- Holds the hand ends of four wrist belts on a soft exoskeleton.
- Datum: wrist centre, distances toward the fingers. Angles: 0° back of the hand, 90° little-finger side, 180° palm. An angle is the way that the cloth faces at a place, not the bearing of the place from the centre.
- The hand is an oval of 54 × 78 mm at 12 mm, where an elastic wrist piece is sewn on. At 50 mm it is a rounded rectangle, 48 × 86 mm.
- Four webbing tabs, 25 mm wide, are sewn on from 29 to 49 mm at 0°, 90°, 180° and −90°.
- A belt drags the piece toward the wrist with 24 N at work and 54 N for a moment when the system trips. A knit glove sewn to the lower edge can take 30 N.
- A closing tape covers 108° to 174°, from 14 to 48 mm.
- Pressure on the skin: about 4 kPa. It must go on over a stiff hand.
- 10 a year.

The tabs must stay where they are sewn, so the cloth can't stretch. A bare cloth face would slide at 4 kPa, so I choose a 3 mm loop fabric with a silicone inner face. At a friction of 0.7, about 8,600 mm² grips with 8,600 × 0.004 × 0.7 = 24 N. That just equals the working drag, with nothing to spare, and it takes the shorter cut given below. The glove takes the other 30 N at a trip. The grip needs testing on real hands.

The area sets the height. The wrap runs from 12 to 50 mm, just past the ends of the tabs, and its lower edge dips 7 mm more over the back of the hand.

It is cut flat and goes right round, with a gap of 8.4 to 8.8 mm that runs from 135° toward the palm. There the opening lies between the tabs at 90° and 180° and under the closing tape, and it gives a stiff hand room to slide through into the glove. The gap is also what lets the wrap be pulled tight. The cloth doesn't stretch, and with a gap of only 0.4 to 0.8 mm its edges would meet, on a hand of the size given, before it pressed with 4 kPa; the 24 N of grip would be missed. So I cut 8 mm off the edge on the palm side. The wrap can draw in by 8 / 2π = 1.3 mm all round, the tape still laps that edge by 12 mm, and the 8,600 mm² are left. The tape ends right beside the palm tab, so the tabs and the tape must be marked with the wrap drawn tight on the hand. Marked with the gap open, the tape would run up to 8 mm onto that tab. The inside follows the hand from an oval to a rounded rectangle, so the cloth lies without folds. The pressure isn't even, though: 4 kPa is the mean. At the lower edge, about 234 mm round, the cloth pulls with 0.004 × 234 / 2π = 0.15 N/mm. Over the corners there, of 12 mm radius, that presses with 0.15 / 12 = 0.012 N/mm², or 12 kPa, three times the mean; the flats of palm and back get less than 4 kPa. So the corners miss the 4 kPa asked for, and a looser wrap would lose its grip. Soft pads with a silicone face must fill out the flats of palm and back, so that the cloth turns more gently over the corners. The model still lacks these pads, and its edge is cut for a wrap without them. They make the way round longer, so on the real wrap they are fitted before the edge is cut, and the cut must still leave 8 mm to close. The pressure and the skin at the corners must be looked at when the grip is tested.

The model, in CadQuery:

```python
"""Hand wrap, as it lies round the hand before it is drawn tight.

The origin is the wrist's centre. z runs toward the forearm, so the brief's distances toward the fingers are negative here;
x points out of the back of the hand, and y toward the little-finger side.
"""

from math import atan2, copysign, cos, degrees, radians, sin, tan
import cadquery as cq

CLOTH = 3  # laminated loop fabric
BUTT = 0.1
HAND_OPENING = 135
HAND_CUT = 8  # comes off the hand wrap's edge on the palm side, so that the wrap can be drawn tight
WRIST_CONE = ((14, 29, 38), (-12, 27, 39))
HAND_WRAP = ([(WRIST_CONE[1][0], -27, 27, -39, 39, 2)], [(-50, -25, 23, -45, 41, 3.6)])
HEM_DIP = 7  # the hem dips over the knuckles
STEPS = 8  # sections through a fold


def spin(v, axis, angle):
    """A vector, turned about an axis through the origin."""
    c, s = cos(radians(angle)), sin(radians(angle))
    return v * c + axis.cross(v) * s + axis * (axis.dot(v) * (1 - c))


def folds(rungs):
    """A strip is given by rungs, from one edge to the other. It lies flat between them and is rounded over each.
    Gives the rungs, brought into true, and the fold at each inner one."""
    true = [tuple(cq.Vector(v) for v in rungs[0])]
    normals = []
    for p, q in rungs[1:]:
        a, b = true[-1]
        normal = ((p + q) / 2 - a).cross(b - a).normalized()
        true.append(tuple(v - normal * normal.dot(v - a) for v in (p, q)))
        normals.append(normal)
    out = []
    for before, (a, b), after, n0, n1 in zip(true, true[1:], true[2:], normals, normals[1:]):
        along = (b - a).normalized()
        onward, beyond = along.cross(n0), along.cross(n1)
        angle = degrees(atan2(n1.dot(onward), n1.dot(n0)))
        steps = [(v - u, u - w) for u, v, w in zip((a, b), after, before)]
        slants = [(back.dot(along) / back.dot(onward), ahead.dot(along) / ahead.dot(beyond)) for ahead, back in steps]
        setback = 0.42 * min(min(ahead.dot(beyond), back.dot(onward)) for ahead, back in steps)
        radius = setback / tan(radians(max(abs(angle), 0.01)) / 2)
        start = [v - onward * setback for v in (a, b)]
        centre = start[0] - n0 * copysign(radius, angle)
        out.append((centre, along, angle, n0, start, [(s * setback, e * setback) for s, e in slants]))
    return true, normals, out


def across(along, start, slants, t):
    """Both edges of the strip, before turning, the share t of the way through a fold."""
    return [p + along * (t * t * ahead - (1 - t) ** 2 * back) for p, (back, ahead) in zip(start, slants)]


def sections(rungs):
    """Edge, edge and normal of the strip, place by place."""
    true, normals, bends = folds(rungs)
    out = [(*true[0], normals[0])]
    for centre, along, angle, normal, start, slants in bends:
        for t in (k / STEPS for k in range(STEPS + 1)):
            a, b = (centre + spin(p - centre, along, angle * t) for p in across(along, start, slants, t))
            out.append((a, b, spin(normal, along, angle * t)))
    return out + [(*true[-1], normals[-1])]


def reach(hulls, azimuth, z):
    """How far the inside of the hand wrap stands out toward this azimuth."""
    c, s = cos(radians(azimuth)), sin(radians(azimuth))
    bulge = lambda a, b, power: (abs(a * c) ** power + abs(b * s) ** power) ** (1 / power)
    top, bottom = (max((x0 + x1) * c + (y0 + y1) * s + bulge(x1 - x0, y1 - y0, n / (n - 1)) for _, x0, x1, y0, y1, n in rows) / 2 for rows in hulls)
    z0, z1 = (rows[0][0] for rows in hulls)
    return top + (bottom - top) * (z - z0) / (z1 - z0)


def round_hand(hulls, lift, thickness, first, last, ends):
    """Cloth that runs round the hand from one azimuth to another; ends gives its top and bottom at each."""
    def corner(a, b, z):
        ha, hb = (reach(hulls, azimuth, z) + lift + thickness / 2 for azimuth in (a, b))
        a, b = radians(a), radians(b)
        turn = sin(b - a)
        return cq.Vector((ha * sin(b) - hb * sin(a)) / turn, (hb * cos(a) - ha * cos(b)) / turn, z)

    flats = [first, first + 0.5, *(a for a in range(-180, 540, 15) if first + 7 < a < last - 7), last - 0.5, last]
    return [tuple(corner(a, b, z) for z in ends((a + b) / 2)) for a, b in zip(flats, flats[1:])]


def sides(run):
    """The faces of a loft through these rims, without its two ends."""
    ends = [run[0].Center(), run[-1].Center()]
    return [face for face in cq.Solid.makeLoft(run).Faces() if min((face.Center() - end).Length for end in ends) > 0.1]


hand_wrap = round_hand(HAND_WRAP, 0, CLOTH, HAND_OPENING + 0.5, HAND_OPENING + 359.5,
                       lambda a: (HAND_WRAP[0][0][0], HAND_WRAP[1][0][0] - HEM_DIP * max(cos(radians(a)), 0) ** 2))
places = sections(hand_wrap)

half = CLOTH / 2
rims = [cq.Wire.makePolygon([a - n * half, b - n * half, b + n * half, a + n * half], close=True) for a, b, n in places]
runs = [run for k in range(0, len(rims) - 2, STEPS + 1) for run in (rims[k:k + 2], rims[k + 1:k + STEPS + 2])] + [rims[-2:]]
skin = [cq.Face.makeFromWires(rims[0]), *(face for run in runs for face in sides(run)), cq.Face.makeFromWires(rims[-1])]
cloth = cq.Workplane(obj=cq.Solid.makeSolid(cq.Shell.makeShell(skin)))

top, bottom, inward = places[0]  # the edge on the palm side
palm_edge = (
    cq.Workplane(cq.Plane(top, (bottom - top).cross(inward), inward))  # x runs toward the palm
    .center(-BUTT, 0)
    .box(HAND_CUT + BUTT, 200, 20, centered=(False, True, True))
)

result = cloth.cut(palm_edge)
```
